Six mated cable plugs must not rattle in the mouth of a vibrating drone arm, yet a mechanic has to draw them out by hand when the arm is folded. The arm is a tube of 54.75 mm bore whose mouth lies 10 mm beyond a fold joint, behind a hinge ring of 54 mm bore; the joint opens 90 degrees about a level pin 35 mm under the tube's axis, and the plugs reach from 5 to 55 mm beyond it, parting at 30 mm. Four of them are 11 mm across and two are 10 mm, a loose 3 mm lamp lead passes as well, and 600 holders are needed a year.

Foam grips and damps at once, and a die cuts the whole outline and its holes in one stroke. The disc is 55.35 mm across, 0.6 mm over the bore, so it stays put by its own squeeze. The hinge's ring is 0.75 mm narrower still, which soft foam gives as it pulls out with the plugs.

It is 12 mm thick and sits from 30 to 42 mm, just behind the plugs' parting, so the free halves can be pulled off in front of it. Holes of 9.9 and 9 mm, nine tenths of the plugs, hold them.

All six holes are centred below the tube's axis. Nearer the fold pin, a lead needs less slack when the arm opens. The lamp lead lies in an open notch at the bottom, so it needs no threading. The thinnest foam, between that notch and the holes beside it, is 2.7 mm.

The part in CadQuery (millimetres):

```python
"""Plug holder. Keeps an arm's six plugs from rattling, and draws out with them; the lamp's lead lies in its notch.

Drawn flat about the tube's axis: y is up in the arm, and z runs outward along it from 30 mm beyond the fold joint.
"""

import cadquery as cq

TUBE_D, TUBE_WALL = 57.15, 1.2
TUBE_BORE = TUBE_D - 2 * TUBE_WALL
POWER_PLUG_D = 11
SIGNAL_PLUG_D = 10
PLUG_HOLDER_X = (30, 42)
PLUS_PLUG, MINUS_PLUG, SIGNAL_PLUG, LAMP_NOTCH = (6.8, -2), (7.3, -18), (17.8, -8), (0, -23.5)
LAMP_CABLE_D = 3
LEAD_GRIP = 0.9


def mirrored(half):
    """A whole outline from its half at positive first coordinates."""
    return half + [(-u, v) for u, v in reversed(half) if u]


holder = (
    cq.Workplane("XY")
    .circle(TUBE_BORE / 2 + 0.3)
    .extrude(PLUG_HOLDER_X[1] - PLUG_HOLDER_X[0])
    .faces(">Z")
    .workplane(origin=(0, 0, 0))
    .tag("outer")
    .pushPoints(mirrored([PLUS_PLUG, MINUS_PLUG]))
    .hole(LEAD_GRIP * POWER_PLUG_D)
    .workplaneFromTagged("outer")
    .pushPoints(mirrored([SIGNAL_PLUG]))
    .hole(LEAD_GRIP * SIGNAL_PLUG_D)
    .workplaneFromTagged("outer")
    .center(0, -TUBE_BORE / 2)
    .slot2D(2 * (LAMP_NOTCH[1] + TUBE_BORE / 2) + LAMP_CABLE_D, LAMP_CABLE_D, 90)
    .cutThruAll()
)

result = holder
```
